Two equal columns lift a sensor shelf above a robot's deck, and a camera mast hangs on their backs. We need 20 a year.

Heights are from the column's lower end.

- Below is an 8 mm plate and on top, at 259 mm, a 3 mm plate. Each has a 6.6 mm hole on the column's axis.
- The columns stand 32 mm apart, centre to centre. M6 screws pass between them at 46 and 191 mm, and clamp the mast's 25.4 mm square stubs against their rear faces.
- On one column, a bracket under the shelf is held on the front face by M6 at 223 and 248 mm. Its height has to be adjustable.
- Camera leads are tied along one side.
- A push on the camera puts 65 N on the pair, fore or aft, at 483 mm.
- Customers assemble and repair it with hex keys.

Sawn T-slot profile answers most of this list without machining: its slots take the bracket's nuts at any height, and its bore is ready for end threads. It is 25.4 mm square 6063-T6, cut to 259 mm, tapped M6 at both ends and anodised. A plain tube would need inserts at the ends and drilled, fixed bracket holes.

At 32 mm centres, the two columns leave 6.6 mm between them, just enough for the M6 clamp screws, so neither column is drilled across.

The push makes 65 x 483 = 31.4 N m, or 15.7 N m a column. The profile sees only about 10 MPa. The end screw matters more: with a lever of half the profile, 12.7 mm, it is pulled with 1.2 kN, or 61 MPa in an M6. The threads are therefore 18 mm deep, so that a screw can engage for two diameters in the soft aluminium.

CAD program (OpenSCAD, mm):

```openscad
// Upright.

$fn = 96;

PROFILE = 25.4;
SLOT_MOUTH = 6.5;
SLOT_LIP = 2.2;
SLOT_WIDE = 14.2;
SLOT_SIDE = 1.8;
SLOT_FLOOR = 5.8;
CORE = 9;
PROFILE_R = 1.5;
PORT_D = 5;
END_TAP = 18;
HALF = PROFILE / 2;
UPRIGHT_L = 259;
eps = 0.01;

module t_slot_section() {
    lip = HALF - SLOT_LIP;
    floor_y = CORE / 2;
    flank = [
        [SLOT_MOUTH / 2, HALF + eps],
        [SLOT_MOUTH / 2, lip],
        [SLOT_WIDE / 2, lip],
        [SLOT_WIDE / 2, lip - SLOT_SIDE],
        [SLOT_FLOOR / 2, floor_y]
    ];
    difference() {
        offset(r = PROFILE_R)
            square(PROFILE - 2 * PROFILE_R, center = true);
        for (a = [0:90:270])
            rotate(a)
                polygon(concat(
                    [for (i = [len(flank) - 1:-1:0]) flank[i]],
                    [for (p = flank) [-p[0], p[1]]]
                ));
        circle(d = PORT_D);
    }
}

length = UPRIGHT_L;

difference() {
    linear_extrude(height = length)
        t_slot_section();
    translate([0, 0, -eps])
        cylinder(r = 3, h = END_TAP + eps);
    translate([0, 0, length - END_TAP])
        cylinder(r = 3, h = END_TAP + eps);
}
```
